- Closes the rear end of a tractor's front frame and carries the hinge about which the tractor bends.
- Datum: y from the centre line, z from the ground.
- Frame sides: inner faces at y ±250, from z 165 to 550.
- Two hinge tongues, 12 mm thick and 500 mm wide at the root, meet its rear face with undersides at z 180 and 525. The upper one brings up to 41 kN fore and aft.
- The steering cylinder lies at y 130, z 485 and is fitted through the wall from behind. Its body is 60 mm thick, and its ports reach 40 mm from its axis toward the centre line. At full lock its 25 mm rod passes at y 102.
- A 4 mm sensor lead passes at y 0, z 385.
- Deck supports rest on the top edge, from y 150 outward.
- Mud and rain; 100 a year.

The wall fills the space between the sides, so it is a flat plate of 500 × 385 mm, laser-cut from 8 mm S355 and welded along its edges. It needs no bend.

The tongues are as wide as the wall. They take the 41 kN out to the corners beside the frame's sides, so the middle can be opened.

The upper window is 120 × 66 mm. Round the cylinder's body it leaves 3 mm above and below, 20 mm on the outside, and 30 mm past the ports. The rod at full lock stays within it.

The lower window, 300 × 160 mm with 40 mm corners, passes the sensor lead and saves about 3 kg. It leaves 100 mm of plate at each side, 52 mm under the upper window, and 48 mm over the lower tongue.

The model, in build123d:

```python
"""Front bulkhead."""

import math
from build123d import *

WALL = 8
FRAME_IN = 250
SILL_Z = 165
DECK = 562
STEER_Z = 485
CUT = Mode.SUBTRACT


def rounded(points, closed=True):
    """Lines through (u, v) points, with an arc at each point that has a radius as its third number."""
    corners, edges, ends = [Vector(*p[:2]) for p in points], [], []
    for k, (here, point) in enumerate(zip(corners, points)):
        if len(point) < 3:
            ends.append((here, here))
            continue
        back, on = (corners[k - 1] - here).normalized(), (corners[(k + 1) % len(corners)] - here).normalized()
        half, r = math.radians(back.get_angle(on)) / 2, point[2]
        ends.append((here + back * (r / math.tan(half)), here + on * (r / math.tan(half))))
        edges.append(Edge.make_three_point_arc(ends[-1][0], here + (back + on).normalized() * (r / math.sin(half) - r), ends[-1][1]))
    runs = zip(ends, ends[1:] + ends[:closed])
    return Wire(edges + [Edge.make_line(a[1], b[0]) for a, b in runs if (a[1] - b[0]).length > 1e-6])


def outline(points, mode=Mode.ADD):
    turn = sum(a[0] * b[1] - a[1] * b[0] for a, b in zip(points, [*points[1:], points[0]]))
    add(Face(rounded(points if turn > 0 else points[::-1])), mode=mode)


def both_sides(points):
    """A whole outline from its half at u >= 0."""
    return [*points, *[(-p[0], *p[1:]) for p in reversed(points) if p[0]]]


def window(u0, u1, v0, v1, r=10, mode=CUT):
    with Locations(((u0 + u1) / 2, (v0 + v1) / 2)):
        RectangleRounded(abs(u1 - u0), abs(v1 - v0), r, mode=mode)


FRAME_TOP = DECK - 12

with BuildPart() as wall:
    with BuildSketch(Plane.YZ):
        outline(both_sides([(FRAME_IN, SILL_Z), (FRAME_IN, FRAME_TOP)]))
        window(60, 180, STEER_Z - 33, STEER_Z + 33, 12)
        window(-150, 150, 240, 400, 40)
    extrude(amount=-WALL)

result = wall.part
```
